In a power module, a latch lever 1 mm thick with a 5.2 mm bore swings 10 degrees on a steel shelf. This part is its pivot, and it must keep the lever from lifting off. With the shelf's upper surface as zero, the shelf is 0.8 thick and has a 4 mm hole. The case's cover has its underside at 1.7 mm and should rest on the pivot. An M3 screw comes down through the cover on the same axis, reaches 3.2 mm below that underside, and needs a thread here. If somebody pulls the module without releasing it, the lever presses sideways with up to 80 N. There is one per module, 20,000 a year.

Three jobs share one axis: bearing, retainer and nut. A headed bush in C10C does them all, and the steel is soft enough to rivet. It is zinc plated.

The shoulder is 5 mm in diameter and 1.2 high, so the lever has 0.2 of play both across and in height and stays free after riveting. A head of 7 x 0.5 overlaps the lever's bore by 0.9 all round. Its top is at 1.7, where the cover rests.

A 4 mm shank fills the shelf's hole, and a hollow tail is turned over below it to a lip of 4.9. The model shows the bush riveted. It is made with the tail straight, 4 mm outside, 3.2 inside and 0.84 long, which holds the 3.8 mm³ of the lip. The M3 thread runs through head, shoulder and shank, 2.5 mm or five turns. The lip's bore is opened to 3.2, clear of the screw.

At 80 N the lever bears with 80 / (5 x 1) = 16 MPa, and the hollow shank shears at 80 / 5.5 = 15 MPa.

The model, in CadQuery:

```python
"""Pivot bush."""

import cadquery as cq

T = 0.8
M3 = 3
BUSH_D = 5
BUSH_L = 1.2
BUSH_HEAD, BUSH_SHANK, BUSH_MOUTH, BUSH_LIP = (7, 0.5), 4, 3.2, (4.9, 0.35)

bush = (
    cq.Workplane("XY")
    .circle(BUSH_D / 2)
    .extrude(BUSH_L)
    .faces(">Z")
    .workplane()
    .circle(BUSH_HEAD[0] / 2)
    .extrude(BUSH_HEAD[1])
    .faces("<Z")
    .workplane()
    .circle(BUSH_SHANK / 2)
    .extrude(T)
    .faces("<Z")
    .workplane()
    .hole(M3)
    .faces("<Z")
    .workplane()
    .circle(BUSH_LIP[0] / 2)
    .circle(BUSH_MOUTH / 2)
    .extrude(BUSH_LIP[1])
)

result = bush
```
